One end of an AT10 belt, 16 mm wide and pulling with up to 1,160 N, is anchored to a carriage plate through this part, which must also slide to set the tension. From the plate's underside and the part's inner end, the plate's channel is 36.6 mm wide up to 4.8 mm and 40.6 mm wide up to 10.2 mm, with an open notch above it, 40.6 mm wide, over the last 14 mm before the plate's end at 60 mm; the payload lies at 20 mm. Two M5 screws, 12.5 mm off centre and 15 mm up, draw the part inward by up to 3 mm; a toothed clamp, 36 mm wide and seated at 2 mm, holds the belt's tooth land at 4.7 mm, with its 2 mm back above, by M4 screws at 10 and 45 mm, 12.5 mm off centre, and needs a stop at 53 mm. The shop makes 600 a year.

The shape changes along its length, with a thin tail in the channel and a tall head in the notch, so it is milled from 6061-T6 bar.

The tail is 36 mm wide, with wings to 40 mm that ride on the channel's ledges. The belt lies in a way 16.6 mm wide, made 0.2 mm too shallow for its back, so the clamp comes down metal to metal and still squeezes the belt.

Two hooks reach down beside the belt to stop the clamp. Each meets it over 6.7 x 1.8 mm, so the pressure is 1,160 / (2 x 6.7 x 1.8) = 48 MPa, and the M4 screws carry no shear.

The head is 11 mm long, which leaves the 3 mm of draw in the notch. It ends at 19.3 mm, because the belt pulls below the screws and tips it up slightly. Chamfers on the inner end lead it into the plate.

The model, in FreeCAD:

```python
"""Tensioner. x runs from the tail's end to the head's face; z counts from the plate's underside."""

import FreeCAD as App
import Part
from FreeCAD import Vector

SLIDE_PLAY = 0.3  # a side, where a piece slides in an extruded slot
CLEAR = {4: 4.5, 5: 5.5}  # clearance holes, ISO 273
BLOCK_H = 66
HUB_Z = BLOCK_H / 2
BELT_PITCH, BELT_W, BELT_BACK = 10, 16, 2
PULLEY_D = 55.45
PLATE_T = 20
PLATE_Z = 56
LAND_Z = HUB_Z + PULLEY_D / 2 - PLATE_Z  # the belt's land between its teeth
HEAD_L = 11
HEAD_W = 40
HEAD_TOP = PLATE_T - 0.7  # head and screws stay under the payload's face when the belt tips them
NOSE = 1  # leads the tensioner into the plate
TAIL_W = 36
TAIL_Z = 2
WING_Z = 5
WING_TOP = 10
GRIPPED = 6  # teeth: all that half the plate's length holds
TAIL_L = GRIPPED * BELT_PITCH
BELT_WAY = BELT_W + 2 * SLIDE_PLAY
SQUEEZE = 0.2  # of the belt, when the clamp is screwed down metal to metal
WAY_Z = LAND_Z + BELT_BACK - SQUEEZE
HOOK_X = 53
HOOK_Z = 0.2
HOOK_R = 3
TENSION_SCREW, TENSION_Y, TENSION_Z = 5, 12.5, 15
CLAMP_SCREW = 4
CLAMP_HOLES = [(x, y) for x in (10, 45) for y in (-TENSION_Y, TENSION_Y)]


def mirrored(points):
    """An outline from its half at +x."""
    return points + [(-x, y) for x, y in reversed(points)]


def prism(points, direction):
    return Part.Face(Part.makePolygon(points + points[:1])).extrude(direction)


outline = mirrored([(BELT_WAY / 2, WAY_Z), (BELT_WAY / 2, TAIL_Z), (TAIL_W / 2, TAIL_Z), (TAIL_W / 2, WING_Z), (HEAD_W / 2, WING_Z), (HEAD_W / 2, WING_TOP)])
tail = prism([Vector(0, y, z) for y, z in outline], Vector(TAIL_L, 0, 0))
nose_edges = [
    e for e in tail.Edges
    if e.BoundBox.XMax < 0.01 and e.BoundBox.YLength < 0.01 and abs(e.CenterOfMass.y) > BELT_WAY
]
tail = tail.makeChamfer(NOSE, nose_edges)

head_x, head_y = TAIL_L - HEAD_L, HEAD_W / 2
head = prism([
    Vector(TAIL_L, -head_y, WING_TOP),
    Vector(TAIL_L, head_y, WING_TOP),
    Vector(head_x + NOSE, head_y, WING_TOP),
    Vector(head_x, head_y - NOSE, WING_TOP),
    Vector(head_x, -head_y + NOSE, WING_TOP),
    Vector(head_x + NOSE, -head_y, WING_TOP),
], Vector(0, 0, HEAD_TOP - WING_TOP))

# a hook on each side of the belt
way, side = BELT_WAY / 2, TAIL_W / 2
hook = prism([
    Vector(HOOK_X, way + HOOK_R, TAIL_Z),
    Vector(HOOK_X + HOOK_R, way, TAIL_Z),
    Vector(TAIL_L, way, TAIL_Z),
    Vector(TAIL_L, side, TAIL_Z),
    Vector(HOOK_X, side, TAIL_Z),
], Vector(0, 0, HOOK_Z - TAIL_Z))
other_hook = hook.mirror(Vector(0, 0, 0), Vector(0, 1, 0))

tensioner = tail.multiFuse([head, hook, other_hook]).removeSplitter()

holes = [
    Part.makeCylinder(CLEAR[TENSION_SCREW] / 2, HEAD_L + 2, Vector(head_x - 1, y, TENSION_Z), Vector(1, 0, 0))
    for y in (-TENSION_Y, TENSION_Y)
]
holes += [Part.makeCylinder(CLAMP_SCREW / 2, WING_TOP + 2, Vector(x, y, -1)) for x, y in CLAMP_HOLES]

result = tensioner.cut(holes)
Part.show(result)
```
